Housing for the right-hand safety scanner and side lamp of a floor robot; 300 a year. Measure from the scanner's upright axis: forward, outboard, and up from the floor.

Scanner and lamp stand on a 12 mm steel plate, 102 to 114 mm up. Its rear edge is 47 mm behind the axis and may be tapped. Its outer edge is 54 mm out, but notched back to 41 mm out between 37 and 51 mm forward. The scanner's neck is 58 mm across where it passes out at the top. It sees over a plane 180 mm up, which nothing may cross.

The lamp's lens reaches 28 mm either way, from 142 to 164 mm up, and faces outboard, 54.5 mm out. The body's skirt begins 49 mm forward.

A bumper rail lies against the housing's outer side, 57 mm out and 34 to 62 mm up. It is screwed on with M5, 6 mm forward at mid-height, and a 12 mm cable plug may pass 26 mm forward. Service staff take the housing off sideways, with the scanner in place.

Since the housing leaves sideways past a fixed scanner, it is a shell that is open inboard and below. I bend it from one 2 mm DC01 blank with three folds: a rear wall, a side, a short front return and a lid.

The lid's top is at 180 mm, just under the scanner's view. A 62 mm slot runs from its inboard edge to the scanner, with 2 mm clear round the neck, so the pod slides off without touching it. The front ends 1 mm short of the skirt.

A window, 67 x 31 mm, frames the lamp's lens with at least 4 mm to spare. Two 6 mm holes in the rear wall take M5 screws into the plate's edge. The side has a 6.4 mm hole for an M5 clinch nut, as 2 mm sheet is too thin to tap for the bumper, and a 14 mm hole for the plug.

It is tumbled before powder coating, because people brush against it.

CAD program (CadQuery, mm):

```python
"""Right pod. x forward, y left, z up from the floor; the scanner's axis stands at x = 52, y = -288."""

import cadquery as cq

SKIN = 2  # sheet of skirt and pods
SKIRT_X = 101
SLOT_Z0 = 180
POD_X0, POD_Y, POD_Z = 3, 345, 35
POD_WINDOW = (18, 85, 137, 168)
BUMPER_Z = 48
RAIL_SCREW_X = 58
EDGE_LEAD_X = 78
POD_SCREW_Y = (268, 322)
SCANNER_AT = (52, 288)
WALL_FOOT_HALF = 250
WING_Z0 = 102
WING_Z1 = 114


def side_view(y):
    """Sketches on it have (x, z), and extrude to the right of y."""
    return cq.Workplane("XZ", origin=(0, y, 0))


def make_left_pod():
    x1 = SKIRT_X - 1
    inner, outer = SKIN, 2 * SKIN  # bend radii
    wall = (
        cq.Workplane("XY", origin=(0, 0, POD_Z))
        .moveTo(POD_X0, WALL_FOOT_HALF)
        .lineTo(POD_X0, POD_Y - outer)
        .tangentArcPoint((outer, outer))
        .lineTo(x1 - outer, POD_Y)
        .tangentArcPoint((outer, -outer))
        .lineTo(x1, POD_Y - 14)
        .lineTo(x1 - SKIN, POD_Y - 14)
        .lineTo(x1 - SKIN, POD_Y - SKIN - inner)
        .tangentArcPoint((-inner, inner))
        .lineTo(POD_X0 + SKIN + inner, POD_Y - SKIN)
        .tangentArcPoint((-inner, -inner))
        .lineTo(POD_X0 + SKIN, WALL_FOOT_HALF)
        .close()
        .extrude(SLOT_Z0 - 5 - POD_Z)
    )
    lid = (
        cq.Workplane("YZ", origin=(POD_X0 + 5, 0, 0))
        .moveTo(POD_Y, SLOT_Z0 - 20)
        .lineTo(POD_Y, SLOT_Z0 - outer)
        .tangentArcPoint((-outer, outer))
        .lineTo(WALL_FOOT_HALF + 3, SLOT_Z0)
        .lineTo(WALL_FOOT_HALF + 3, SLOT_Z0 - SKIN)
        .lineTo(POD_Y - SKIN - inner, SLOT_Z0 - SKIN)
        .tangentArcPoint((inner, -inner))
        .lineTo(POD_Y - SKIN, SLOT_Z0 - 20)
        .close()
        .extrude(x1 - POD_X0 - 10)
    )
    slot = (  # slides round the scanner's head
        cq.Workplane("XY", origin=(SCANNER_AT[0], WALL_FOOT_HALF, SLOT_Z0 - SKIN))
        .slot2D(2 * (SCANNER_AT[1] - WALL_FOOT_HALF) + 62, 62, 90)
        .extrude(SKIN)
    )
    u0, u1, v0, v1 = POD_WINDOW
    window = (
        side_view(POD_Y)
        .center((u0 + u1) / 2, (v0 + v1) / 2)
        .rect(u1 - u0, v1 - v0)
        .extrude(SKIN)
        .edges("|Y")
        .fillet(3)
    )
    screws = (
        cq.Workplane("YZ", origin=(POD_X0, 0, 0))
        .pushPoints([(y, (WING_Z0 + WING_Z1) / 2) for y in POD_SCREW_Y])
        .circle(6 / 2)
        .extrude(SKIN)
    )
    rail_screw = side_view(POD_Y).center(RAIL_SCREW_X, BUMPER_Z).circle(6.4 / 2).extrude(SKIN)  # M5 clinch nut
    edge_lead = side_view(POD_Y).center(EDGE_LEAD_X, BUMPER_Z).circle(14 / 2).extrude(SKIN)

    return wall.union(lid).cut(slot).cut(window).cut(screws).cut(rail_screw).cut(edge_lead)


left = make_left_pod()
result = left.mirror("XZ")
```
